The belly of our toy quadcopter has an opening under its circuit board, and we need the part that closes it. Datum: floor under the craft's centre, y aft, z up.
- Foam floor: z 11 to 14, opening 46 x 28 mm, corners R2.
- Two frame bosses at (±19.3, 4.5): 3.2 across, ends at z 34, for 1.4 x 4 screws with 2.7 heads.
- Switch slider at the centre: stem 3.6 x 3.1, end at z 14.1, moving 1 mm each way in x. Its 10 x 5.5 flange has its underside at z 17.5 and must be trapped. A finger has to reach the stem.
- Air pressure sensor at (0, -6.9), lowest face z 21.45, inside an open-cell sponge ring, which passes the pressure, 7 across and 4 bore, lower end z 19.4. Close the ring and squeeze it by about 1 mm; never touch the sensor.
- Lamp leads cross above z 21 at y 0.

The board needs cooling air. A finger pushes up with 20 N. Keep it light. Yearly need: 100,000.

Most of this part is reaching different heights from one thin sheet, which suits injection-moulded PP. I use 0.7 mm walls to save weight.

The plate laps the foam by 1.8 mm. Lips at front and rear enter the opening with 0.3 mm play and rise to 6.5 mm beside the dish, because they carry a finger's push across the span. Two hollow wells climb to the bosses, and a gusset 8 mm high ties each to the lips, below the lamp leads.

A dish of 16 x 20 mm lets a finger in. Its roof has a 6.4 x 3.9 mm slot for the stem and lies 0.4 mm under the flange, which traps it. A pedestal presses the sponge ring by 0.95 mm. Its top is sunk 1 mm, so it stays 2.1 mm from the sensor and a push ends on the ring.

Two slots of 22 x 4.5 mm admit air. I estimate 22 MPa in the lips at 20 N, against 33 at yield; test it.

CAD program (CadQuery, mm):

```python
"""Tray."""

import math
import cadquery as cq

WALL = 1.0  # of what screw heads bear on, the rim round the pedestal's cup and the slider's flange
LINER = 0.7  # of the tray's plate, lips, dish and wells
DRAFT = 1
BELLY_Z = 11
POCKET_W = 46
OPENING_L = 28  # of the opening in the foam floor, along y
VENT_W = 4.5
BOSS_D = 3.2
BOARD_T = 0.8
BOARD_Z = 23.2
BAROMETER_AT = (0, -6.9)
BAROMETER_PAD_D = 7
BAROMETER_PAD_T = 3
TRAY_LAP, TRAY_LIP_H, TRAY_PLAY = 1.8, 2.5, 0.3  # over the foam, into its opening, and beside it
TRAY_LIP_CROWN, TRAY_LIP_GAP = 6.5, 22  # the front and rear lips are this high beside the dish, and end this far apart along the sides
TRAY_SCREW_X, TRAY_SCREW_Y, TRAY_BOSS_Z, TRAY_WELL_D = 19.3, 4.5, 34, 4.8
DISH_SIZE = (16, 20)
TRAY_VENT_X, TRAY_VENT_L = 13.3, 22
TRAY_RIB_T, TRAY_RIB_H = 0.85, 8  # a gusset ties each screw's well to the front and rear lips
PAD_SQUEEZE = 0.95  # a pedestal on the dish's roof presses the barometer's ring and closes it
PEDESTAL_CUP = 1  # its top is sunk under the sensor, so that a push on the tray ends on the ring
SLIDER_SIZE = (3.6, 3.1)
SLIDER_PLAY = 0.4  # to the tray and to the switch's face
SWITCH_SIZE = (8.5, 3.7, 3.5)
SWITCH_TRAVEL = 2
SCREW = (1.4, 4, 2.7, 1.15)  # thread, length, head across and high
TRAY_SCREWS = [(x * TRAY_SCREW_X, TRAY_SCREW_Y) for x in (1, -1)]  # behind the lamps' leads, so that the tray fits one way only
BOARD_FACE = BOARD_Z - BOARD_T
SWITCH_FACE = BOARD_FACE - SWITCH_SIZE[2]
SLIDER_FLANGE_Z = SWITCH_FACE - SLIDER_PLAY - WALL
DISH_Z = SLIDER_FLANGE_Z - SLIDER_PLAY - LINER
PEDESTAL_Z = BOARD_FACE - BAROMETER_PAD_T + PAD_SQUEEZE
SKY = 60  # above everything


def block(z, size, height, r, taper=0.0):
    """A rounded rectangle at z, extruded by height; with taper (degrees of draft) it narrows as it goes."""
    plane = cq.Plane(origin=(0, 0, z), xDir=(1, 0, 0), normal=(0, 0, math.copysign(1, height)))
    plan = cq.Sketch().rect(*size).vertices().fillet(r)
    return cq.Workplane(plane).placeSketch(plan).extrude(abs(height), taper=taper)


def post(x, y, z0, z1, d, taper=0.0):
    """A round post, d across at z0; with taper it narrows toward z1."""
    height = abs(z1 - z0)
    base, way = cq.Vector(x, y, z0), cq.Vector(0, 0, math.copysign(1, z1 - z0))
    if not taper:
        return cq.Solid.makeCylinder(d / 2, height, base, way)
    far = d / 2 - height * math.tan(math.radians(taper))
    return cq.Solid.makeCone(d / 2, far, height, base, way)


def opening_block(grow, height, taper=0.0):
    return block(BELLY_Z, (POCKET_W + 2 * grow, OPENING_L + 2 * grow), height, 2 + grow, taper)


def make_gusset():
    end = OPENING_L / 2 - TRAY_PLAY - LINER / 2
    rib = (
        cq.Workplane("XY", origin=(TRAY_SCREW_X, 0, BELLY_Z))
        .rect(TRAY_RIB_T, OPENING_L)
        .extrude(TRAY_RIB_H + 1, taper=DRAFT / 2)
    )
    return (
        cq.Workplane("YZ", origin=(TRAY_SCREW_X, 0, BELLY_Z))
        .polyline([(-end, 0), (end, 0), (end, TRAY_LIP_H - 0.2), (TRAY_SCREW_Y, TRAY_RIB_H), (0, TRAY_RIB_H), (-end, TRAY_LIP_H - 0.2)])
        .close()
        .extrude(WALL, both=True)
        .intersect(rib)
    )


def make_lips():
    """They locate it in the foam, and carry a finger's push from the dish to the gussets."""
    near = TRAY_LIP_GAP / 2
    far = near + TRAY_LIP_CROWN * math.tan(math.radians(DRAFT))
    gap = (
        cq.Workplane("YZ", origin=(0, 0, BELLY_Z))
        .polyline([(-near, 0), (near, 0), (far, TRAY_LIP_CROWN), (-far, TRAY_LIP_CROWN)])
        .close()
        .extrude(POCKET_W / 2, both=True)
    )
    side = [(POCKET_W / 2, 0), (POCKET_W / 2, TRAY_LIP_H), (TRAY_SCREW_X + TRAY_RIB_T, TRAY_LIP_H), (DISH_SIZE[0] / 2, TRAY_LIP_CROWN)]
    profile = (
        cq.Workplane("XZ", origin=(0, 0, BELLY_Z))
        .polyline([(s * x, z) for s in (1, -1) for x, z in side[::s]])
        .close()
        .extrude(OPENING_L, both=True)
    )
    return (
        opening_block(-TRAY_PLAY, TRAY_LIP_CROWN, DRAFT / 2)
        .cut(opening_block(-TRAY_PLAY - LINER, TRAY_LIP_CROWN, -DRAFT / 2))
        .cut(gap)
        .intersect(profile)
    )


def make_tray():
    gusset = make_gusset()
    tray = (
        opening_block(TRAY_LAP, -LINER)
        .union(make_lips())
        .union(block(DISH_Z + LINER, [s + 2 * LINER - 0.2 for s in DISH_SIZE], BELLY_Z - DISH_Z - LINER, 2.7, -10))
    )
    for x, y in TRAY_SCREWS:
        tray = tray.union(post(x, y, TRAY_BOSS_Z + 0.6, BELLY_Z, TRAY_WELL_D, -DRAFT / 2))
    tray = tray.union(gusset).union(gusset.mirror("YZ"))

    # the pedestal and its cup
    tray = tray.union(post(*BAROMETER_AT, PEDESTAL_Z, DISH_Z, BAROMETER_PAD_D, -DRAFT))
    tray = tray.cut(post(*BAROMETER_AT, PEDESTAL_Z - PEDESTAL_CUP, PEDESTAL_Z, BAROMETER_PAD_D - 2 * WALL, -DRAFT))

    # the finger dish, the pedestal's core and the two screw wells, open to the underside
    tray = tray.cut(block(DISH_Z, DISH_SIZE, BELLY_Z - LINER - DISH_Z, 2, -10))
    tray = tray.cut(post(*BAROMETER_AT, PEDESTAL_Z - PEDESTAL_CUP - LINER, DISH_Z, BAROMETER_PAD_D - 2 * LINER, -DRAFT))
    for x, y in TRAY_SCREWS:
        tray = tray.cut(post(x, y, TRAY_BOSS_Z - WALL, BELLY_Z - LINER, TRAY_WELL_D - 2 * LINER, -DRAFT / 2))

    for x, y in TRAY_SCREWS:  # a pilot for the frame's boss
        tray = tray.cut(post(x, y, TRAY_BOSS_Z, TRAY_BOSS_Z + 1, BOSS_D + 0.2, -8))
        tray = tray.cut(post(x, y, BELLY_Z, SKY, SCREW[0] + 0.3))

    slider = (
        cq.Workplane("XY")
        .rect(SLIDER_SIZE[0] + SWITCH_TRAVEL + 2 * SLIDER_PLAY, SLIDER_SIZE[1] + 2 * SLIDER_PLAY)
        .extrude(SKY)
    )
    vents = (
        cq.Workplane("XY")
        .pushPoints([(TRAY_VENT_X, 0), (-TRAY_VENT_X, 0)])
        .slot2D(TRAY_VENT_L, VENT_W, 90)
        .extrude(SKY)
    )
    return tray.cut(slider).cut(vents)


result = make_tray()
```
